Insulation for the roof of a vacuum oven's hot vessel. x is from the roof's middle, y from the cabinet's front, height from the roof's outer face.
- Roof: 425 wide, corners of radius 41, at 570 °C. With 500 K across it, pass at most 700 W/m², round the corners too.
- It also covers the side boards, whose upper edges lie at height 0, x ±212.5 to ±288.5, and the rear board, which ends at y 447. In front a water tube ends at y 14. Ceramic fibre wool fills the gaps between the roof's round corners and the boards, and plugs the openings round the ribs and the heater's ends.
- Two ribs at x ±56, 36 wide, 40 high, ending at y 371.
- One heater of 8 mm rod: passes out to x ±140, bends from y 68 to 387.5, both ends leaving rearward at x ±140. It grows when hot. Its studs stand 12 high.
- Two wires tie it down; it must not creep backward.
- The cabinet's roof is 150 above.
- 300 a year.

At 0.1 W/mK, 76 mm of ceramic fibre board passes 0.1 × 500 / 0.076 = 660 W/m². Rigid board can be sawn and routed to fit round ribs and heater, so it rests on the vessel and needs no frame.

The board is 561 wide and runs from y 24 to 447, over the side boards by 68 and over the rear board entirely. Its long upper edges are bevelled by 60. From the vessel's round corner to the bevel is still 76, 17 of wool and 59 of board, so the bevels cost no insulation and save 1.5 L of heavy board.

Below, a recess 16 deep clears the studs by 4. Its front wall stands 0.5 before the heater's bends and keeps the board from creeping back; behind the rear bends 4 is left for growth. Two grooves, 40 wide and 44 deep, clear the ribs by 2 at each side and 4 above, and leave 32 of this board over them. Two ways, 12 wide and 10 deep, let the heater's ends out at the rear.

Alone, this board would miss the limit of 700 W/m² over these hollows: the recess leaves 60 of board, which would pass 0.1 × 500 / 0.060 = 830 W/m², and the 32 over the ribs would pass 1,560. So a second board, 40 thick, is cemented over the whole flat top, 441 × 423, with refractory cement. The 72 over the ribs then pass 0.1 × 500 / 0.072 = 690 W/m², the 100 over the recess 500, and 34 stay free below the cabinet's roof. The wires run over the second board's edges, and their designer is asked to make each 64 longer.

The model, in OpenSCAD:

```openscad
// Top slab.

$fn = 96;

CHAMBER_W = 419;
CHAMBER_D = 368;
WALL = 3;
HALF_W = CHAMBER_W / 2 + WALL;
VESSEL_END = CHAMBER_D + WALL;
RIB_W = 36;
RIB_H = 40;
HEATER_D = 8;
HEATER_PITCH = 56;
HEATER_PASSES = 6;
HEATER_Y0 = 100;
HEATER_Y1 = 355.5;
HEATER_REACH = (HEATER_PASSES - 1) / 2 * HEATER_PITCH;
RIB_XS = [-HEATER_PITCH, HEATER_PITCH];
HEATER_TAILS = [-HEATER_REACH, HEATER_REACH];
STUD_L = 12;
INSULATION = 76;
SLAB_Y = 24;
CAP_LAP = 68;
SLAB_BEVEL = 60;
UPPER_T = 40;  // a second board, cemented on the flat top
SLAB_END = VESSEL_END + INSULATION;
LEAD_WAY = [12, 10];
SLAB_PLAY = 2;
RIB_ROOM = RIB_W + 2 * SLAB_PLAY;
RIB_ROOM_DEEP = RIB_H + 2 * SLAB_PLAY;
RIB_ROOM_R = 8;
HEATER_ROOM = STUD_L + 2 * SLAB_PLAY;
eps = 0.01;

module span(u0, u1, v0, v1, r) {
    offset(r) offset(delta = -r)
        translate([u0, v0]) square([u1 - u0, v1 - v0]);
}

// Its front wall hooks the slab on the heater's bends; behind them the heater has room to grow.
module heater_room() {
    half = HEATER_REACH + HEATER_D;
    bend = (HEATER_PITCH + HEATER_D) / 2;
    span(-half, half, HEATER_Y0 - bend - 0.5, HEATER_Y1 + bend + 2 * SLAB_PLAY, 12);
}

// It laps the side boards, and its bevels leave 76 of wool and board over the vessel's round corners.
// The second board makes up for the hollows below.
module cap_board() {
    half = HALF_W + CAP_LAP;
    translate([0, SLAB_END, 0]) rotate([90, 0, 0])
        linear_extrude(SLAB_END - SLAB_Y)
            polygon([
                [-half, 0],
                [half, 0],
                [half, INSULATION - SLAB_BEVEL],
                [half - SLAB_BEVEL, INSULATION],
                [half - SLAB_BEVEL, INSULATION + UPPER_T],
                [-half + SLAB_BEVEL, INSULATION + UPPER_T],
                [-half + SLAB_BEVEL, INSULATION],
                [-half, INSULATION - SLAB_BEVEL]
            ]);
}

// Insulation over one wall, hollowed for its ribs and heater.
module wall_slab() {
    difference() {
        children();
        translate([0, 0, -eps]) linear_extrude(HEATER_ROOM + eps) heater_room();
        for (x = RIB_XS)
            translate([0, 0, -eps]) linear_extrude(RIB_ROOM_DEEP + eps)
                span(x - RIB_ROOM / 2, x + RIB_ROOM / 2, 0, VESSEL_END + RIB_ROOM_R, RIB_ROOM_R);
        for (x = HEATER_TAILS)
            translate([x - LEAD_WAY[0] / 2, HEATER_Y1, -LEAD_WAY[1]])
                cube([LEAD_WAY[0], SLAB_END - HEATER_Y1 + eps, 2 * LEAD_WAY[1]]);
    }
}

wall_slab() cap_board();
```
